- Design the layer between the top of a thyristor chip and the copper bridge that leads its current away. It must protect the silicon from the copper's expansion.
- Datum: the chip's centre and top face.
- Chip: 12 mm square. Its solderable cathode is a 10.4 mm square inside a passivated groove. The gate, 2.2 mm across, sits in the middle, inside a ring groove of 3.2 mm outer diameter.
- Bridge: copper, 1 mm thick and 10 mm square over the chip, with a 4 mm hole above the gate, soldered on top.
- After soldering, a 0.3 mm wire is bonded to the gate from above. Its foot is 1.2 mm long and centred, and it leaves at 70° to the chip.
- The layer carries 167 A rms (half sine waves with a mean of 106 A) through frequent heating cycles. Silicon grows 3 ppm/K, copper 17.
- Quantity: 400,000 a year, two per module.

The chip's top face sets the outline. A 10 mm square stays 0.2 mm inside the cathode's edge, and a 4 mm hole clears the gate's ring groove by 0.4 mm all round, so solder has a margin before it reaches either groove. The hole also lets the gate wire out, with about 0.9 mm beside it at the plate's upper face.

Molybdenum grows 5 ppm/K, near silicon's 3. The bridge above is 1 mm copper and pulls harder than thin foil would, so the plate is 1 mm thick too. At equal thickness molybdenum is 320 / 120 = 2.7 times as stiff, and so it governs how the joint on the silicon moves.

About 87 mm² remains round the hole, which puts the current at 167 / 87 = 1.9 A/mm².

Outline and hole are cut from rolled sheet in a press, with 0.5 mm corners. Nickel plating lets solder wet both faces.

CAD program (OpenSCAD, mm):

```openscad
// Cathode plate.

$fn = 96;

LAND_R = 0.5;
PLATE_W = 10;
PLATE_T = 1;
GATE_HOLE = 4;

eps = 0.01;

module outline(w, l, radius) {
    offset(r = radius)
        square([w - 2 * radius, l - 2 * radius], center = true);
}

difference() {
    linear_extrude(height = PLATE_T)
        outline(PLATE_W, PLATE_W, LAND_R);

    translate([0, 0, -eps])
        cylinder(h = PLATE_T + 2 * eps, d = GATE_HOLE);
}
```
